Inside a sealed sonar housing, a sheet-metal frame with circuit boards, about 1 kg, hangs 432 mm from the end cap, and its free end would swing against the tube when the sled is handled or lifted in a swell. This piece, one a year, keeps that end near the middle of the 81 mm honed steel bore and has to slide along the bore each time the frame is drawn out. The frame ends in a flat foot, 3 mm thick and square to the tube's axis, with two M3 threads 12 mm to each side of the axis and 7 mm off it; beyond the foot the tube is free for 44 mm. The air inside is dry.

A round disc on the frame's foot does the job with no adjustment, whichever way the housing lies. It measures 79 mm, so it has 1 mm of play all round: enough to slide freely and to let air pass as the frame is pushed in, and little enough to stop the boards well short of the wall.

Acetal slides on honed steel without scratching it and doesn't conduct, so a loose wire can't short through it. The disc is 5 mm thick, and an M3 × 8 screw then just fills the 3 mm thread in the foot.

The outline is laser-cut from sheet, and the two 3.4 mm screw holes are drilled. The load is only some 20 N sideways, so the disc needs no rim or ribs.

CAD program (FreeCAD, mm):

```python
"""Long steady."""

import FreeCAD as App
import Part
from FreeCAD import Vector

D = 120
WALL = 20
HONE = 0.5  # the tubes are cold-drawn for honing, and so much comes off their walls
CARD_FEET = ((-12, 7), (12, 7))
STEADY_T = 5
STEADY_PLAY = 2
CLEARANCE = {2: 2.4, 3: 3.4, 4: 4.5, 5: 5.5, 6: 6.6, 8: 9, 10: 11, 12: 13, 16: 17.5}

bore_r = D / 2 - WALL + HONE

steady = Part.makeCylinder(bore_r - STEADY_PLAY / 2, STEADY_T)
holes = [Part.makeCylinder(CLEARANCE[3] / 2, STEADY_T, Vector(*at, 0)) for at in CARD_FEET]

result = steady.cut(holes)
Part.show(result)
```
